A cam steps this upright shaft round through eight rollers, and its top end drives a dial flange. Heights are from the gearbox's base. The roller axes lie at 85, 45° apart; each roller is 22 mm in diameter, chamfered 0.5 mm and ending 48.5 mm from the shaft's axis, with a 12 x 16 mm plain stud, dimpled for a set screw 9 mm in from the collar, and a collar that must bear at 36 mm. The lower bearing, 30 mm bore, has its inner ring from 29.25 to 45.25; the upper, 50 mm bore, starts at 124.25 on a 0.3 mm grease shield. A seal for a 50 mm shaft runs from 153 to 161. The flange has a 45 mm pilot bore and seats at 174. Loads: 100 N m, 4.1 kN down, and 3.2 kN sideways at 180. With rollers fitted it is lowered through a 100 mm bore. Yearly output is 600.

Shaft and turret are one piece, so no joint between them can add play. Forging dies would not pay at 600 a year, so it is turned from quenched and tempered 42CrMo4 bar.

The turret is 76 across and 28 high, with eight flats 36 mm from the axis. Roller seats are 11.97 mm, a 0.03 mm press fit, and 17 deep; between their inner ends about 3.5 mm of steel remains. M6 set screws from below lock the studs. The rollers' corners reach 49.6 mm, so the unit passes the bore.

Bearing seats are 30.02 and 50.02 mm, against 38 and 58 mm shoulders. Side load bends the 50 mm part to only about 14 MPa. The seal track is 49.9 mm, so the bearing slides over it freely.

The top has a 44.99 mm pilot, four M8 threads on a 26 circle for clamping and two 6 mm dowel holes for angle. Journals are ground last.

The model, in CadQuery:

```python
"""Output shaft. In one piece with the turret."""

import math
import cadquery as cq

HEIGHT = 170
AXIS_Z = HEIGHT / 2
EDGE, BREAK, SHOULDER_R = 1, 0.5, 0.8  # chamfers, and the fillet at a loaded shoulder
TIGHT = 0.02
STUD_TIGHT = 0.03
PUSH = 0.01
TRACK_UNDER = 0.1  # seal tracks are h11, so that a cone passes without scoring them
FLANGE_TAP = (8, 1.25, 16, 19)  # d, pitch, depth, drilled
STUD_TAP_D, STUD_TAP_DEPTH = 6, 11
SMALL_BORE, SMALL_WIDTH = 30, 17.25  # 30206
LARGE_BORE, LARGE_WIDTH = 50, 21.75  # 30210
SEAL_TRACK = LARGE_BORE - TRACK_UNDER
STOPS = 8
STEP = 360 / STOPS
ROLLER_W = 12
STUD_D = 12
STUD_HOLE = 17
DIMPLE_AT = 9
TURRET_D, TURRET_FLAT, TURRET_T, TURRET_R = 76, 36, 28, 2
CONE_SHOULDER = 38
FLANGE_UNDER, FLANGE_CIRCLE, PILOT_D, PILOT_Z, SHAFT_TOP = 163, 26, 45, 169, 174
DOWEL = (6, 0.2, 11, 13)  # d, what the reamer takes over the drill's diameter, depth, drilled
DOWEL_CIRCLE = 32
UPPER_CUP_Z = 146
UPPER_SHOULDER = 58
LOWER_CUP_Z = 28
SHAFT_FOOT = 29
SHIELD_T = 0.3
SHIELD_Z = UPPER_CUP_Z - LARGE_WIDTH - SHIELD_T
LOWER_CONE_Z = LOWER_CUP_Z + SMALL_WIDTH
TURRET_Z = (AXIS_Z - TURRET_T / 2, AXIS_Z + TURRET_T / 2)
OUTPUT_FOOT = [(SMALL_BORE + TIGHT, SHAFT_FOOT, EDGE), (SMALL_BORE + TIGHT, LOWER_CONE_Z, -SHOULDER_R), (CONE_SHOULDER, LOWER_CONE_Z),
               (CONE_SHOULDER, TURRET_Z[0], -TURRET_R), (TURRET_D, TURRET_Z[0], BREAK)]
OUTPUT_HEAD = [(PILOT_D - PUSH, SHAFT_TOP, BREAK), (PILOT_D - PUSH, PILOT_Z), (SEAL_TRACK, FLANGE_UNDER),
               (SEAL_TRACK, UPPER_CUP_Z), (LARGE_BORE + TIGHT, UPPER_CUP_Z - 1), (LARGE_BORE + TIGHT, SHIELD_Z, -SHOULDER_R),
               (UPPER_SHOULDER, SHIELD_Z), (UPPER_SHOULDER, TURRET_Z[1], -TURRET_R), (TURRET_D, TURRET_Z[1], BREAK)]
# radius, start angle, sweep and count
FLANGE_SCREWS, DOWELS = (FLANGE_CIRCLE / 2, 45, 360, 4), (DOWEL_CIRCLE / 2, 0, 360, 2)
STUD_SCREWS = (TURRET_FLAT - DIMPLE_AT, STEP / 2, 360, STOPS)


def half_section(rows):
    """The half section of a turned piece, with its chamfers and fillets."""
    points = [(row[0] / 2, row[1]) for row in rows]
    sketch = cq.Sketch().polygon([*points, points[0]])
    for d, z, size in (row for row in rows if len(row) == 3):
        corner = sketch.reset().vertices(cq.selectors.NearestToPointSelector((d / 2, z, 0)))
        sketch = corner.chamfer(size) if size > 0 else corner.fillet(-size)
    return sketch.reset()


def tapped(d, pitch, depth, drilled):
    """What drill and tap take out below z = 0."""
    core = (d - pitch) / 2
    tip = drilled + core * math.tan(math.radians(20))
    return (
        cq.Workplane("XZ")
        .polyline([(0, 0), (d / 2, 0), (d / 2, -depth), (core, -depth), (core, -drilled), (0, -tip)])
        .close()
        .revolve(360, (0, 0, 0), (0, 1, 0))
    )


shaft = (
    cq.Workplane("XZ")
    .placeSketch(half_section([(0, SHAFT_FOOT), *OUTPUT_FOOT, *OUTPUT_HEAD[::-1], (0, SHAFT_TOP)]))
    .revolve(360, (0, 0, 0), (0, 1, 0))
)

station = cq.Workplane("YZ", origin=(TURRET_FLAT, 0, AXIS_Z))
flat = station.rect(TURRET_FLAT, TURRET_T + 1).extrude(ROLLER_W)
stud_hole = station.circle((STUD_D - STUD_TIGHT) / 2).extrude(-STUD_HOLE)
for k in range(STOPS):
    angle = STEP * (k + 0.5)
    shaft = shaft.cut(flat.rotate((0, 0, 0), (0, 0, 1), angle))
    shaft = shaft.cut(stud_hole.rotate((0, 0, 0), (0, 0, 1), angle))

shaft = shaft.cut(
    cq.Workplane("XY", origin=(0, 0, TURRET_Z[0]))
    .polarArray(*STUD_SCREWS)
    .circle(STUD_TAP_D / 2)
    .extrude(STUD_TAP_DEPTH)
)

for places, tap in ((FLANGE_SCREWS, FLANGE_TAP), (DOWELS, DOWEL)):
    hole = tapped(*tap).val()
    shaft = shaft.cut(
        cq.Workplane("XY", origin=(0, 0, SHAFT_TOP))
        .polarArray(*places)
        .eachpoint(lambda loc: hole.moved(loc), True)
    )

result = shaft
```
